Something has to keep a keyed spur pinion on the end of a motor shaft, under an M10 socket screw in the shaft's centre, of class 12.9 and set with locking compound. The pinion's bore is 32 mm with a 0.5 mm chamfer, its tooth roots are 58.5 mm across, and its end face stands 0.5 mm beyond the shaft. A gearbox's fixed face lies 18 mm from the pinion's end, and the screw head takes 10 mm of that. The teeth are straight, so they give almost no thrust, but the drive reverses all day in grease. One in each robot: 300 a year.

With almost no thrust, and locking compound to keep the screw from working loose, a plain disc is enough. It is laser-cut from S235, tumbled to take off the burr, and blackened.

At 42 mm across it covers the chamfered bore by 4.5 mm all round and stays well inside the tooth roots. The hole is 11 mm, the normal clearance for M10.

Thickness is held between bending and room. The disc spans from the screw head to the pinion over a gap, so thin sheet would dish. At 4 mm, disc and head take 14 of the 18 mm and leave 4 mm to the gearbox. It still dishes when the screw is tightened as usual. The disc yields at 2π x 235 x 4²/4 x (21 - 5.5) / (16.5 - 8), some 11 kN, and the screw pulls some 50. So the disc gives by half a millimetre and then rests on the shaft's end, which takes the rest of the pull. It stays dished and presses on the pinion with some 11 kN, which is ample with almost no thrust. To stay flat it would have to be some 8.5 mm thick, and the screw head would then meet the gearbox.

The model, in CadQuery:

```python
"""Large end washer."""

import cadquery as cq

CLEARANCE = {3: 3.4, 4: 4.5, 5: 5.5, 6: 6.6, 8: 9, 10: 11, 12: 13.5, 16: 17.5, 24: 26}
end_screw = (10, 25)
washer = (42, 4)

result = (
    cq.Workplane("XY")
    .circle(washer[0] / 2)
    .circle(CLEARANCE[end_screw[0]] / 2)
    .extrude(washer[1])
)
```
